We need the cover that closes a micro servo's gearbox, hangs it in a helicopter frame and holds the output bearing. Measure from the centre of its lower seam, level with the frame's top face; x toward the output, z up.

The deck below is 23 x 12 mm, R1, with a rebate of 22.04 x 11.04 mm, 0.6 deep. Frame screws: 2 mm at x ±13.8. Bearing: 4 x 7 x 2 mm at x 5.7, from z 5.5, loaded sideways with 50 N. Gear pin: 1 mm at x -0.3, top at z 6.75; its pinion ends at z 4.65. Two wheels turn at x 5.7: the lower 9.84 mm across, up to z 0.7, the upper 9.66 mm, up to z 4.5. A third, 9.66 mm, turns at x -0.3 up to z 2.3. A lug on the upper wheel, 20 degrees wide, radius 4.8, z 4.5 to 5.3, must stop 80 degrees either side of +x against 0.16 N m. Four 1.2 mm screws rise at x ±10, y ±4.5 to z 3.3. The horn turns above z 8.6. A label of 5.6 x 8.5 mm, 0.2 mm thick, is stuck on the roof at x -3. Dusty; 30,000 yearly.

Bearing seat, pin socket, stops and tabs all belong in one piece, so this is a PA6-GF30 moulding with walls of about 0.9 mm. Its lip has only 0.02 mm of play on each side in the deck, which keeps the bearing over whatever carries the shaft below.

The bearing's seat is 7.1 mm with twelve small ribs that reach in to 6.9 mm. They crush as it is pressed in and take up the mould's scatter. The shoulder above has a 6.2 mm bore, so it touches the outer ring only. The pin is pressed into a 0.99 mm socket.

Two ribs hang 0.8 mm from the ceiling as stops. They overlap the lug by 0.6 mm in height; 38 N on 0.74 mm² is 51 MPa.

The tabs are 3 mm thick, with drafted pockets 2 mm deep beside each screw hole, so that no thick lump sinks. The screw holes are 2.2 mm, so their pitch may be out by 0.2 mm; at 2 mm, the frame screws' own size, nothing would be left for scatter. The case screws form their threads in 1 mm pilots in the corner posts.

CAD program (CadQuery, mm):

```python
"""Top cover. Origin in the middle of the seam, level with the underside of the tabs."""

import math
import cadquery as cq

CASE_L, CASE_W, CORNER_R = 23, 12, 1
BOTTOM_H, MIDDLE_H, DECK_H, COVER_H = 3.3, 9.2, 4.3, 7.7
MIDDLE_Z = BOTTOM_H
DECK_Z = MIDDLE_Z + MIDDLE_H
COVER_Z = DECK_Z + DECK_H
WALL = 0.9
FLOOR = 1
DRAFT = 0.5
LIP_W = 0.5
LIP_H = 0.6
LEAD_IN = 0.15
SCREW_X, SCREW_Y = 10, 4.5
SCREW_D = 1.2
SCREW_PILOT_D = 1
SCREW_PILOT_H = 4
POST_R = 1.25
SCREWS = [(i * SCREW_X, j * SCREW_Y) for i, j in ((-1, -1), (-1, 1), (1, 1), (1, -1))]
FINE_WHEEL = (0.2, 48)
COARSE_PINION, COARSE_WHEEL = (0.3, 9), (0.3, 31)  # the last two stages, in steel
SHIFT = 0.4
OUTPUT_X = 5.7
PIN_X = OUTPUT_X - COARSE_WHEEL[0] * (COARSE_PINION[1] + COARSE_WHEEL[1]) / 2
DECK_FLOOR_Z = 14.7
DECK_FLOOR_T = 0.8
THRUST_H = 0.15
FIRST_FACE, SECOND_FACE, THIRD_FACE, LAST_FACE = 0.8, 0.8, 1.3, 2
GEAR_GAP = 0.25
END_PLAY = 0.15
TRAY_Z = DECK_FLOOR_Z + DECK_FLOOR_T
FIRST_Z = TRAY_Z + THRUST_H
SECOND_Z = FIRST_Z + FIRST_FACE + GEAR_GAP
THIRD_Z = SECOND_Z + SECOND_FACE + GEAR_GAP
OUTPUT_Z = THIRD_Z + THIRD_FACE + GEAR_GAP
THIRD_L = OUTPUT_Z + LAST_FACE + END_PLAY - THIRD_Z
SOCKET_Z = THIRD_Z + THIRD_L + END_PLAY
EDGE = 0.1
LUG_H = 0.8
STOP_RIB_W, STOP_RIB_R = 1.2, 3.6
PIN_D, PIN_L, PIN_Z, PIN_PRESS, PIN_BOSS_D = 1, 10, 13.55, 0.01, 2.8
BEARING_D = 7
BEARING_H = 2
BEARING_Z = 22.3
OUTER_RING_BORE = 6.2
CRUSH, CRUSH_RIB_R, CRUSH_RIBS = 0.05, 0.3, 12  # the seat stands clear of the bearing by as much as its ribs are crushed
SHOULDER_H, SHOULDER_R, SHOULDER_FALL_X, SHOULDER_FALL = 6.7, 0.5, -3.5, 1.2
ROOF_X, ROOF_W, ROOF_R, ROOF_LEAN = (-10.9, 10.4), 10, 0.6, 8
ROOF_FALL_X, ROOF_FALL, BLEND = -6.3, 1.25, 0.2
RING_D, RING_H, RING_BORE = 8.2, 0.7, 4.3
TAB_SPAN, TAB_H, TAB_R, TAB_COVE, TAB_BLEND = 31.2, 3, 2.2, 0.4, 0.25
MOUNT_PITCH, MOUNT_D = 27.6, 2.2  # clear of the 2 mm frame screws, for scatter in the pitch
POCKET_X, POCKET_Y, POCKET_L, POCKET_W, POCKET_R, POCKET_DEPTH = 13.45, 3.55, 2.9, 3.5, (0.8, 1.5), 2
POCKET_BLEND = 0.5
POCKET_DRAFT = 6  # leaves a wall that fills
LABEL_X = -3
LABEL_L = 5.6
LABEL_W = 8.5
LABEL_R = 0.5
LABEL_RECESS = 0.15
VAULT_W, GEAR_ROOM = 8.4, 0.15


def pitch_radius(gear):
    module, teeth = gear
    return module * teeth / 2


def tip_radius(gear, shift):
    return pitch_radius(gear) + gear[0] * (1 + shift)


def rounded_rect(length, width, radius):
    return cq.Sketch().rect(length, width).vertices().fillet(radius)


def case_outline(inset=0):
    return rounded_rect(CASE_L - 2 * inset, CASE_W - 2 * inset, CORNER_R - inset)


def corner_post(radius):
    """A square that reaches in from a corner of the case and ends in a round about the screw."""
    size = 2 * (CASE_L / 2 - SCREW_X + radius)
    return rounded_rect(size, size, radius)


def fall_outline(top, from_x, fall):
    """Side view of all above a level that falls toward the motor end."""
    return (
        cq.Workplane("XZ")
        .polyline([(-CASE_L / 2, top - fall), (from_x, top), (from_x, COVER_H + 1), (-CASE_L / 2, COVER_H + 1)])
        .close()
    )


ceiling, socket = BEARING_Z - COVER_Z, SOCKET_Z - COVER_Z

# Walls, up to a shoulder that falls toward the motor end
cover = (
    cq.Workplane("XY")
    .placeSketch(case_outline())
    .extrude(SHOULDER_H, taper=DRAFT)
    .cut(fall_outline(SHOULDER_H, SHOULDER_FALL_X, SHOULDER_FALL).extrude(CASE_W, both=True))
    .edges()
    .filter(lambda e: e.BoundingBox().zmin > TAB_H and abs(e.Center().x - SHOULDER_FALL_X) > BLEND)
    .fillet(SHOULDER_R)
)

# Raised roof with its slope
foot = SHOULDER_H - SHOULDER_FALL - SHOULDER_R
lean = (COVER_H - foot) * math.tan(math.radians(ROOF_LEAN))
roof = (
    cq.Workplane("XY", origin=(sum(ROOF_X) / 2, 0, foot))
    .placeSketch(rounded_rect(ROOF_X[1] - ROOF_X[0] + 2 * lean, ROOF_W + 2 * lean, ROOF_R + lean))
    .extrude(COVER_H - foot, taper=ROOF_LEAN)
    .cut(fall_outline(COVER_H, ROOF_FALL_X, ROOF_FALL).extrude(CASE_W, both=True))
    .edges()
    .filter(lambda e: e.BoundingBox().zmin > foot + BLEND and abs(e.Center().x - ROOF_FALL_X) > BLEND)
    .fillet(BLEND)
)
cover = cover.union(roof)

# Ring round the output, and the label's recess
ring = (
    cq.Workplane("XY", origin=(OUTPUT_X, 0, COVER_H))
    .circle(RING_D / 2)
    .extrude(RING_H)
    .faces(">Z")
    .edges()
    .fillet(BLEND)
)
label = (
    cq.Workplane("XY", origin=(LABEL_X, 0, COVER_H))
    .placeSketch(rounded_rect(LABEL_L + BLEND, LABEL_W + BLEND, LABEL_R + BLEND / 2))
    .extrude(-LABEL_RECESS)
)
cover = cover.union(ring).cut(label)

# Tabs, each with a mounting hole between two pockets
tabs = (
    cq.Workplane("XY")
    .placeSketch(rounded_rect(TAB_SPAN, CASE_W, TAB_R))
    .extrude(TAB_H, taper=DRAFT)
    .faces(">Z")
    .edges()
    .fillet(TAB_BLEND)
)
cove_x = CASE_L / 2 + TAB_COVE - EDGE / 2
coves = (
    cq.Workplane("XZ", origin=(0, 0, TAB_H + TAB_COVE / 2))
    .rect(CASE_L + 2 * (TAB_COVE - EDGE), TAB_COVE)
    .extrude(CASE_W / 2 - CORNER_R - EDGE, both=True)
    .cut(
        cq.Workplane("XZ", origin=(0, 0, TAB_H + TAB_COVE))
        .pushPoints([(-cove_x, 0), (cove_x, 0)])
        .circle(TAB_COVE)
        .extrude(CASE_W / 2, both=True)
    )
)
pocket_outline = (
    cq.Sketch()
    .rect(POCKET_L, POCKET_W)
    .vertices(">X and >Y")
    .fillet(POCKET_R[1])
    .reset()
    .vertices("<X or <Y")
    .fillet(POCKET_R[0])
)
pockets = (
    cq.Workplane("XY", origin=(0, 0, TAB_H))
    .pushPoints([(POCKET_X, POCKET_Y)])
    .placeSketch(pocket_outline)
    .extrude(-POCKET_DEPTH, taper=POCKET_DRAFT)
    .mirror("XZ", union=True)
    .mirror("YZ", union=True)
)
cover = (
    cover.union(tabs)
    .union(coves)
    .cut(pockets)
    .edges()
    .filter(lambda e: abs(e.Center().z - (TAB_H - POCKET_DEPTH)) < 1e-4)
    .fillet(POCKET_BLEND)
    .copyWorkplane(cq.Workplane("XY", origin=(0, 0, TAB_H)))
    .rarray(MOUNT_PITCH, 1, 2, 1)
    .cskHole(MOUNT_D, MOUNT_D + 2 * LEAD_IN, 90, TAB_H)
)

# Lip into the deck
lip = (
    cq.Workplane("XY")
    .placeSketch(case_outline(LIP_W))
    .extrude(-LIP_H)
    .faces("<Z")
    .edges()
    .chamfer(LEAD_IN)
)
cover = cover.union(lip)

# Gear chamber, less the screw posts, and the vault under the roof
splay = LIP_H * math.tan(math.radians(DRAFT))  # the walls are to size at the seam
posts = (
    cq.Workplane("XY", origin=(0, 0, -LIP_H))
    .rarray(CASE_L, CASE_W, 2, 2)
    .placeSketch(corner_post(POST_R - splay))
    .extrude(ceiling + LIP_H, taper=-DRAFT)
)
chamber = (
    cq.Workplane("XY", origin=(0, 0, -LIP_H))
    .rect(CASE_L - 2 * (WALL - splay), CASE_W - 2 * (WALL - splay))
    .extrude(ceiling + LIP_H, taper=DRAFT)
    .cut(posts)
    .cut(fall_outline(ceiling, SHOULDER_FALL_X, SHOULDER_FALL).extrude(CASE_W, both=True))
)
vault_l = OUTPUT_X + SCREW_X - POST_R
vault = (
    cq.Workplane("XY", origin=(-SCREW_X + POST_R + BLEND + vault_l / 2, 0, TAB_H))
    .rect(vault_l, VAULT_W)
    .extrude(COVER_H - FLOOR - TAB_H)
    .edges("|Z")
    .fillet(CORNER_R)
    .cut(cq.Workplane("XY", origin=(OUTPUT_X, 0, 0)).circle(BEARING_D / 2 + WALL).extrude(COVER_H))
    .cut(fall_outline(COVER_H - FLOOR, ROOF_FALL_X, ROOF_FALL).extrude(CASE_W, both=True))
)
cover = cover.cut(chamber).cut(vault)

# Room for the two wheels on the output's axis; the lower one breaks the lip
for wheel, top in ((FINE_WHEEL, THIRD_Z + END_PLAY - COVER_Z), (COARSE_WHEEL, ceiling)):
    cover = cover.cut(
        cq.Workplane("XY", origin=(OUTPUT_X, 0, top))
        .circle(tip_radius(wheel, -SHIFT) + GEAR_ROOM)
        .extrude(-top - LIP_H, taper=-DRAFT)
    )
cover = cover.cut(
    cq.Workplane("XY", origin=(SCREW_X + WALL, 0, 0))
    .rect(2 * WALL, 2 * (SCREW_Y - 2 * POST_R))
    .extrude(-LIP_H)
)

# Socket that the gear pin is pressed into, and the two stop ribs
boss = cq.Workplane("XY", origin=(PIN_X, 0, socket)).circle(PIN_BOSS_D / 2).extrude(COVER_H - FLOOR - socket)
stop_ribs = (
    cq.Workplane("XY", origin=(OUTPUT_X - STOP_RIB_W / 2, 0, ceiling))
    .rarray(1, STOP_RIB_R + CASE_W / 2 - LIP_W, 1, 2)
    .rect(STOP_RIB_W, CASE_W / 2 - LIP_W - STOP_RIB_R)
    .extrude(-LUG_H)
)
cover = (
    cover.union(boss)
    .copyWorkplane(cq.Workplane(cq.Plane((PIN_X, 0, socket), (1, 0, 0), (0, 0, -1))))
    .cskHole(PIN_D - PIN_PRESS, PIN_D + 2 * LEAD_IN, 90, PIN_Z + PIN_L - SOCKET_Z)
    .union(stop_ribs)
)

# Bearing seat with crush ribs, its shoulder on the outer ring only
bearing_plane = cq.Plane((OUTPUT_X, 0, ceiling), (1, 0, 0), (0, 0, 1))
crush_ribs = (
    cq.Workplane(bearing_plane)
    .polarArray(BEARING_D / 2 - CRUSH + CRUSH_RIB_R, 180 / CRUSH_RIBS, 360, CRUSH_RIBS)
    .circle(CRUSH_RIB_R)
    .extrude(BEARING_H)
)
seat = cq.Workplane(bearing_plane).circle(BEARING_D / 2 + CRUSH).extrude(BEARING_H).cut(crush_ribs)
seat_lead_in = cq.Solid.makeCone(
    BEARING_D / 2 + 1.5 * CRUSH, BEARING_D / 2 - 2 * CRUSH, GEAR_GAP, pnt=cq.Vector(OUTPUT_X, 0, ceiling)
)
cover = (
    cover.cut(seat)
    .cut(cq.Workplane(obj=seat_lead_in))
    .cut(cq.Workplane(bearing_plane).circle(OUTER_RING_BORE / 2).extrude(BEARING_H + EDGE))
    .cut(cq.Workplane(bearing_plane).circle(RING_BORE / 2).extrude(COVER_H))
)

# Pilot holes for the case screws
pilots = (
    cq.Workplane("XY", origin=(0, 0, -LIP_H))
    .pushPoints(SCREWS)
    .circle(SCREW_PILOT_D / 2)
    .extrude(SCREW_PILOT_H + LIP_H)
)
cover = cover.cut(pilots)
for x, y in SCREWS:
    lead_in = cq.Solid.makeCone(SCREW_D / 2, SCREW_PILOT_D / 2, 2 * LEAD_IN, pnt=cq.Vector(x, y, -LIP_H))
    cover = cover.cut(cq.Workplane(obj=lead_in))

result = cover
```
